Two opposed pistons share one cross bore in a small air gripper. Air enters between them, and each pushes a finger's tail outward. Positions are from the middle of the bore.

- Yearly need: 2,400.
- Bore: 12 mm, anodised aluminium, no oil in the air, up to 60 °C. It is unbroken only to 8.5 mm out.
- Air: 6 bar through a 2 mm hole at the middle, which must not be shut off if the two pistons touch.
- Seal: bought lip seal, 9 × 12 × 2.1 mm, stretched on by hand.
- Tail: a pad of 4 mm radius, waiting 8 mm out and moving 4.4 mm further. It touches within 1 mm of the axis. Towards the finger's pivot, the tail reaches up to 0.4 mm inward past the contact plane near the bore's wall.
- Return: the tail pushes the vented piston home with only 5 to 8 N.

With no oil and a weak return push, the piston must slide freely, so it is acetal, turned from rod. Its 11.85 mm diameter leaves 0.15 mm of clearance; 40 K of warming takes up about 12 × 87 × 10⁻⁶ × 40 = 0.04 mm.

It is 7.8 mm long, which leaves 0.2 mm to the middle when its outer face is at the waiting pad. The seal's groove, 9 mm at the root and 2.3 mm wide, sits near the inner end. At full travel it ends 0.2 + 3.4 + 4.4 = 8.0 mm out, still in unbroken bore. The narrow land in front of it makes the seal easy to stretch on.

A boss 5 mm across and 0.2 mm high keeps the rims 0.4 mm apart if the pistons touch, so air can still enter.

The outer end is a 6 mm flat for the pad, coned back 1.8 mm to the rim. A full flat face would hit the leaning tail.

The model, in FreeCAD:

```python
"""Piston, along z from its inner end, which lies 0.2 mm out from the middle of the bore when the tail waits."""

import FreeCAD as App
import Part
from FreeCAD import Vector

bore_d = 12
piston_d, piston_length, piston_lead = bore_d - 0.15, 7.8, 0.3
boss_d, boss_height = 5, 0.2  # keeps the inlet open if the pistons touch
crown_d, crown_height = 6, 1.8  # coned to clear the swinging tail
gland_d, gland_start, gland_width = 9, 1.1, 2.3  # for a 9 x 12 x 2.1 pneumatic lip seal

radius, gland_end = piston_d / 2, gland_start + gland_width
points = [(0, 0), (boss_d / 2, 0), (boss_d / 2 + boss_height, boss_height), (radius - piston_lead, boss_height),
          (radius, boss_height + piston_lead), (radius, gland_start), (gland_d / 2, gland_start), (gland_d / 2, gland_end),
          (radius, gland_end), (radius, piston_length - crown_height), (crown_d / 2, piston_length), (0, piston_length), (0, 0)]
profile = Part.Face(Part.makePolygon([Vector(x, 0, z) for x, z in points]))
piston = profile.revolve(Vector(0, 0, 0), Vector(0, 0, 1), 360)

result = piston
Part.show(result)
```
